- Inner link of a finger in a child's cord-driven hand; 200 a year.
- Datum: knuckle axis; x toward the fingertip, z to the back of the hand.
- Palm: a 6 mm slot between cheeks of 6 mm radius, with a 5 mm pin. A bridge over the slot, z = 4.4 to 8.6, is hollowed below to 6.4 mm radius about the axis; its front face, at x = 0, stands from z = 6.4 to 8.6.
- Fingertip: a 6 mm fork on a 5 mm pin at x = 23, z = −1.3, reaching 5.1 mm behind that pin. Open, it droops 5°.
- Each joint curls 80° and must stop dead when straight.
- A 0.6 mm cord passes under both pins with 34 N and must turn the knuckle with the longer arm.
- An elastic opens each joint. Its underside lies 8.6 above the knuckle axis and 4.7 above the tip's; the tip's hook begins 7.2 ahead of its pin.
- A 25 N knock bends the finger backward, 52 mm from the knuckle.
- Neighbouring fingers stand at 14 mm pitch.

The knock sets the rear end: 25 × 52 = 1300 N mm has to be stopped close above the pin. A shoulder as wide as the tongue meets the bridge from 6.4 to 8.6 mm above the axis, on average 7.5, which makes 1300 / 7.5 = 173 N. The elastic's hook stands 0.2 mm back from the stop plane and carries only the band.

Both tongues are 5.4 mm wide for the 6 mm slots, with 5.4 mm bores. Their rims are grooved as pulleys, of 5.2 mm radius at the knuckle and 3.6 at the tip, so the cord has the longer arm at the knuckle. A saddle between them holds the cord close under the tip's pin as the tip curls.

The body narrows from about 12 to 11 mm, which leaves more than 1.5 between neighbours. It is printed in PLA on its flat underside, with the layers along the finger.

The part in CadQuery (millimetres):

```python
"""Finger phalanx."""

import math
import cadquery as cq

KNUCKLE_Z = 6                # knuckle axis above the flat underside
MIDDLE_JOINT = (23, -1.3)    # along and above the knuckle axis
TIP_DROOP = 5
FINGER_RANGE = 80
PLAY = 0.3                   # on each side of a tongue in its slot
RUN_PLAY = 0.4               # on a pin's diameter in the link that turns on it
GAP = 0.4                    # round a part that swings
LEAD_IN = 0.3                # chamfer at the mouth of a bore, fork or lane
FAR = 100                    # through all
BOW_STEPS, BOW_SPANS = 400, 16                   # how finely a section is sampled, and the spans of its spline
SKIRT = 1                    # the loft starts this far below the underside and is cut flat
NOSE_R = KNUCKLE_Z           # the cheeks beside each knuckle slot
SLOT_W = 6
BRIDGE_UNDER, BRIDGE_TOP = 4.4, 8.6              # it spans from cheek to cheek, and its front face is the knuckle's extension stop
TONGUE_W, TONGUE_EDGE = SLOT_W - 2 * PLAY, 0.4
REAR_TONGUE_R = KNUCKLE_Z
FRONT_TONGUE_R = KNUCKLE_Z + MIDDLE_JOINT[1]
FINGER_BODY = [(4.7, 12.4, 9.0), (12, 11.9, 8.4), (19.3, 10.6, 6.8)]
BODY_FULLNESS = 4.2
CHANNEL_W = 1.5              # cord channel under the phalanx
REAR_PULLEY_R, FRONT_PULLEY_R = 5.2, 3.6
CHANNEL_ROOF = ((5.5, -4.1), (9, -2.2))        # along the finger, height
SADDLE_X, SADDLE_R = (10.2, 18.6), 1.05        # centres and radius of its round ends
SADDLE_Z = SADDLE_R - KNUCKLE_Z
# length, width, foot, seat, top, corner, back
REAR_HOOK = (6.7, 3.8, 5, BRIDGE_TOP, 11, 0.6, GAP / 2)
FRONT_HOOK = (8.4, 3.3, -3, FRONT_TONGUE_R, 7.1, 1.2, 0)
SHOULDER_LAND, SHOULDER_FOOT = 2, 7.2          # the shoulder's level top, and the height to which it falls ahead of that
CHIN_Z, CHIN_SLOPE, CHIN_LENGTH = 2.5, 56, 5   # the gusset under the front hook runs smoothly into the tongue
HOOK_LIP, HOOK_EDGE = 0.9, 0.5
HOOKS_MEET = 7.2             # ahead of the middle joint
MOAT, MOAT_EDGE = 1.1, 0.5   # room round a hook for its elastic, and its bevelled lip
FORK_REACH = 5.1             # of its round ends behind the pin, where they take a knock on the tip
FINGER_STEM = 5              # diameter of the shank
BAND = 0.9                   # section of a stretched elastic


def sin(degrees):
    return math.sin(math.radians(degrees))


def cos(degrees):
    return math.cos(math.radians(degrees))


def tan(degrees):
    return math.tan(math.radians(degrees))


def bow(half, high, fullness):
    """Half a superellipse across x = 0, from +y to -y: fullness 2 is an ellipse, 6 nearly square."""
    def bulge(value):
        return math.copysign(abs(round(value, 9)) ** (2 / fullness), value)

    fine = [cq.Vector(0, half * bulge(cos(a)), high * bulge(sin(a))) for a in (180 * k / BOW_STEPS for k in range(BOW_STEPS + 1))]
    run = [0]
    for a, b in zip(fine, fine[1:]):
        run.append(run[-1] + (b - a).Length)
    span = run[-1] / BOW_SPANS
    points = [fine[0]]
    for k in range(1, BOW_SPANS):
        s = span * k
        i = sum(r <= s for r in run) - 1
        points.append(fine[i] + (fine[i + 1] - fine[i]) * ((s - run[i]) / (run[i + 1] - run[i])))
    points.append(fine[-1])
    ends = [cq.Vector(0, 0, span), cq.Vector(0, 0, -span)]
    return cq.Edge.makeSpline(points, tangents=ends, parameters=list(range(BOW_SPANS + 1)), scale=False)


def section(place, width, above, fullness):
    """A closed section across x: an arch on a flat foot."""
    foot = cq.Edge.makeLine(cq.Vector(0, -width / 2, 0), cq.Vector(0, width / 2, 0))
    return cq.Wire.assembleEdges([bow(width / 2, above, fullness), foot]).moved(cq.Location(place))


def hook_outline(place, length, width, corner):
    half = width / 2
    return (
        cq.Workplane("XY", origin=place)
        .moveTo(corner, -half)
        .lineTo(length - half, -half)
        .threePointArc((length, 0), (length - half, half))
        .lineTo(corner, half)
        .tangentArcPoint((0, half - corner), relative=False)
        .lineTo(0, corner - half)
        .tangentArcPoint((corner, -half), relative=False)
        .close()
        .val()
    )


def hook(size):
    """A hook for an elastic, along +x from the plane in which the joint's stop faces meet."""
    length, width, foot, seat, top, corner, back = size
    levels = ((foot, HOOK_LIP), (seat + BAND, HOOK_LIP), (seat + BAND + HOOK_LIP, 0), (top, 0))
    outlines = [hook_outline((back, 0, z), length - back - short, width, corner) for z, short in levels]
    post = cq.Workplane(obj=cq.Solid.makeLoft(outlines, True))
    return post.faces(">Z").edges().chamfer(HOOK_EDGE)


def moat(size, floor, lip):
    """The room round a hook; lip is the height of the face in which it opens with a bevel."""
    length, width = size[:2]
    slot_l, slot_w = 2 * length + MOAT, width + 2 * MOAT
    wider = MOAT_EDGE + GAP
    bevel = (
        cq.Workplane("XY", origin=(MOAT / 2, 0, lip - MOAT_EDGE))
        .slot2D(slot_l, slot_w)
        .workplane(offset=wider)
        .slot2D(slot_l + 2 * wider, slot_w + 2 * wider)
        .loft(ruled=True)
    )
    return (
        cq.Workplane("XY", origin=(MOAT / 2, 0, floor))
        .slot2D(slot_l, slot_w)
        .extrude(lip - MOAT_EDGE - floor)
        .union(bevel)
    )


def eye(d, length):
    """A bore along y, about the origin, with a lead-in at both mouths."""
    half = [(0, length / 2 + LEAD_IN), (d / 2 + 2 * LEAD_IN, length / 2 + LEAD_IN), (d / 2, length / 2 - LEAD_IN)]
    return (
        cq.Workplane("XY")
        .polyline([(r, -y) for r, y in half] + half[::-1])
        .close()
        .revolve(360, (0, 0, 0), (0, 1, 0))
    )


def front_hook():
    """The hook that reaches out over the middle joint, on its gusset; origin on that joint's axis."""
    chin = cq.Plane(origin=(HOOKS_MEET, 0, CHIN_Z), xDir=(0, 1, 0), normal=(-sin(CHIN_SLOPE), 0, cos(CHIN_SLOPE)))
    return (
        hook(FRONT_HOOK)
        .rotate((0, 0, 0), (0, 0, 1), 180)
        .translate((HOOKS_MEET, 0, 0))
        .intersect(cq.Workplane(chin).box(FAR, FAR, FAR, centered=(True, True, False)))
    )


def tongues():
    """The web that runs through a phalanx and ends in its two tongues; its chamfers lead them into their forks."""
    jx, jz = MIDDLE_JOINT
    chin = cq.Vector(HOOKS_MEET - GAP, CHIN_Z - GAP * tan(CHIN_SLOPE))
    chin_foot = chin - cq.Vector(cos(CHIN_SLOPE), sin(CHIN_SLOPE)) * CHIN_LENGTH
    return (
        cq.Workplane("XZ", origin=(0, TONGUE_W / 2, 0))
        .circle(REAR_TONGUE_R)
        .extrude(TONGUE_W)
        .moveTo(jx / 4, 0)
        .rect(jx / 2, 2 * REAR_TONGUE_R)
        .extrude(TONGUE_W)
        .moveTo(jx * 3 / 4, jz)
        .rect(jx / 2, 2 * FRONT_TONGUE_R)
        .extrude(TONGUE_W)
        .moveTo(jx, jz)
        .circle(FRONT_TONGUE_R)
        .extrude(TONGUE_W)
        # a nose under the front hook
        .transformed(rotate=(0, 0, -TIP_DROOP), offset=(jx, jz, 0))
        .polyline([(0, 0), (chin_foot.x, chin_foot.y), (chin.x, chin.y), (0, FRONT_TONGUE_R)])
        .close()
        .extrude(TONGUE_W)
        .faces("|Y")
        .edges()
        .chamfer(TONGUE_EDGE)
    )


rows = FINGER_BODY
fold = FINGER_RANGE
curl = FINGER_RANGE

jx, jz = MIDDLE_JOINT
sections = [section((x, 0, -KNUCKLE_Z - SKIRT), width, high + KNUCKLE_Z + SKIRT, BODY_FULLNESS) for x, width, high in rows]
link = cq.Workplane(obj=cq.Solid.makeLoft(sections)).intersect(
    cq.Workplane("XY", origin=(0, 0, -KNUCKLE_Z)).box(FAR, FAR, FAR, centered=(True, True, False))
)

# room for the palm's cheeks and the tip's fork; the flats below are the flexion stops
cheek_room = (
    cq.Workplane("XZ", origin=(0, FAR / 2, 0))
    .circle(NOSE_R + GAP)
    .extrude(FAR)
    .transformed(rotate=(0, 0, fold))
    .moveTo(-FAR / 2, 0)
    .rect(FAR, 2 * NOSE_R)
    .extrude(FAR)
)
fork_room = (
    cq.Workplane("XZ", origin=(jx, FAR / 2, jz))
    .circle(FORK_REACH + GAP)
    .extrude(FAR)
    .transformed(rotate=(0, 0, -TIP_DROOP - curl))
    .moveTo(FAR / 2, 0)
    .rect(FAR, 2 * FRONT_TONGUE_R)
    .extrude(FAR)
)
link = link.cut(cheek_room).cut(fork_room)
link = link.union(tongues())
link = link.cut(moat(REAR_HOOK, SHOULDER_FOOT, lip=rows[0][2]))

# the shoulder that butts on the palm's bridge, as wide as the tongue
shoulder_l = REAR_HOOK[0]
shoulder = (
    cq.Workplane("XZ", origin=(0, TONGUE_W / 2, 0))
    .polyline([(0, 0), (shoulder_l, 0), (shoulder_l, SHOULDER_FOOT), (2 * SHOULDER_LAND, SHOULDER_FOOT), (SHOULDER_LAND, BRIDGE_TOP), (0, BRIDGE_TOP)])
    .close()
    .extrude(TONGUE_W)
)
link = link.union(shoulder)

# hooks
link = link.union(hook(REAR_HOOK))
link = link.union(front_hook().rotate((0, 0, 0), (0, 1, 0), TIP_DROOP).translate((jx, 0, jz)))

# cord channel: a pulley groove round each tongue and a saddle between them
low, high = CHANNEL_ROOF
channel = (
    cq.Workplane("XZ", origin=(0, CHANNEL_W / 2, 0))
    .polyline([(-2 * NOSE_R, -2 * NOSE_R), (2 * jx, -2 * NOSE_R), (2 * jx, low[1]), (jx, low[1]), (jx, high[1]), high, low, (0, low[1]), (0, BRIDGE_UNDER), (-2 * NOSE_R, BRIDGE_UNDER)])
    .close()
    .extrude(CHANNEL_W)
    .moveTo(0, 0)
    .circle(REAR_PULLEY_R)
    .extrude(CHANNEL_W, combine="cut")
    .moveTo(jx, jz)
    .circle(FRONT_PULLEY_R)
    .extrude(CHANNEL_W, combine="cut")
    .moveTo(sum(SADDLE_X) / 2, SADDLE_Z)
    .slot2D(SADDLE_X[1] - SADDLE_X[0] + 2 * SADDLE_R, 2 * SADDLE_R)
    .extrude(CHANNEL_W, combine="cut")
)
link = link.cut(channel)

bore = eye(FINGER_STEM + RUN_PLAY, TONGUE_W)
link = link.cut(bore).cut(bore.translate((jx, 0, jz)))

result = link
```
